- Stiffens the flat front of a furnace's heater cover, 1.5 mm stainless sheet, against a hand's push. It sits on the inside and can't be seen.
- Three M5 button screws come through the cover from outside. Taking the middle one as datum, the other two are 259 mm to the left and right, and 26 mm higher.
- The screws must go in without anyone holding a nut behind the sheet.
- The flat sheet reaches 93 mm above the datum and 258 mm below it. A side cheek starts 318 mm to the right.
- Live heater leads end 63 mm behind the sheet, 75 mm below the datum.
- Warm, dry air from the heater.
- Needed: 20 a year.

A wide, flat sheet of 1.5 mm gives under a hand, so it needs depth behind it. I fold a channel from 304 sheet, 1.5 mm thick: 560 mm long, 60 mm wide and 15 mm deep. It is laser cut, takes two right-angle folds, and needs no tooling at 20 a year.

The flanges do the work. The channel's second moment of area is about 2,200 mm⁴. A flat strip of the same width has 60 × 1.5³ / 12 = 17 mm⁴, so the folds make it more than a hundred times as stiff. At 15 mm deep it also stays far in front of the live leads.

Three 6.4 mm holes take pressed-in M5 nuts, so the screws can be driven from outside with nothing to hold behind. The outer nuts sit 13 mm above the centre line and the middle one 13 mm below. The 60 mm web leaves about 11 mm between a nut and the nearest flange.

The part in CadQuery (millimetres):

```python
"""Cover stiffener.

The origin is the middle of the web's face against the cover, 13 mm above the middle screw.
x runs to the right, y in toward the heater, z up.
"""

import cadquery as cq

SKIN = 1.5
CLINCH = {4: (5.4, 7.9), 5: (6.4, 8.7)}  # shank, body
STIFFENER_L, STIFFENER_W = 560, 60
STIFFENER_H = 15


def make_cover_stiffener():
    # The inside radius is one thickness.
    inside = (
        cq.Workplane("XY")
        .box(STIFFENER_L, STIFFENER_H - SKIN, STIFFENER_W - 2 * SKIN, centered=(True, False, True))
        .edges("|X and <Y")
        .fillet(SKIN)
        .translate((0, SKIN, 0))
    )
    channel = (
        cq.Workplane("XY")
        .box(STIFFENER_L, STIFFENER_H, STIFFENER_W, centered=(True, False, True))
        .edges("|X and <Y")
        .fillet(2 * SKIN)
        .cut(inside)
    )
    # Holes under the screws
    holes = (
        cq.Workplane("XZ")
        .pushPoints([(-259, 13), (0, -13), (259, 13)])
        .circle(CLINCH[5][0] / 2)
        .extrude(2 * SKIN, both=True)
    )
    return channel.cut(holes)


result = make_cover_stiffener()
```
